A slab lifter's pad frame has a steel plate in its middle, 250 mm wide, 256 mm high and 10 mm thick, to which the pivot hub is bolted. I need a stiffener for its upper and its lower edge, one along each.

It runs level between two upright 50 mm square tubes whose inner faces are 250 mm apart. The plate's front lies flush with the tubes' front, and yours should too. Behind the plate you may use the frame's depth of 50 mm.

With a 500 kg slab held flat, 4.9 kN leaves the hub at the plate's centre and goes to the two tubes. Assume the plate gives no help, so that each stiffener takes 2.45 kN at mid-length. It must pass a test at twice that. Outdoor use, 1,000 pieces a year.

I use square tube, 30 x 30 x 4 mm in S355, sawn to 250 mm. It sits against the plate's edge and is welded to the plate and to both uprights.

A flat strip on the edge would add little stiffness against a load at right angles to the plate. The tube is 30 mm deep against the plate's 10 mm, and it closes the edge into a box. It also stays within the frame's 50 mm depth.

Taken as a plain beam, it sees 2.45 kN x 250 / 4 = 153 N m. Its section modulus is about 2,800 mm³, so the stress is 54 MPa, and 108 MPa in the test. The real figure is lower, since the plate helps and the ends are welded. Two square cuts finish the part; it has no holes.

The part in FreeCAD (millimetres):

```python
"""Cross bar."""

import FreeCAD as App
import Part
from FreeCAD import Vector

TUBE = 50
SMALL_TUBE, SMALL_WALL, SMALL_R = 30, 4, 6
UPRIGHT_PITCH = 300
CENTRE_W = UPRIGHT_PITCH - TUBE


def rounded_bar(length, w, h, r):
    """A solid bar along X, centred on the origin, with its long edges rounded."""
    box = Part.makeBox(length, w, h, Vector(-length / 2, -w / 2, -h / 2))
    long_edges = [e for e in box.Edges if e.BoundBox.XLength > length / 2]
    return box.makeFillet(r, long_edges)


def box_section(length, w, h, wall, r):
    """A cold-formed hollow section to EN 10219."""
    outer = rounded_bar(length, w, h, r)
    inner = rounded_bar(length, w - 2 * wall, h - 2 * wall, r - wall)
    return outer.cut(inner)


bar = box_section(CENTRE_W, SMALL_TUBE, SMALL_TUBE, SMALL_WALL, SMALL_R)

result = bar
Part.show(result)
```
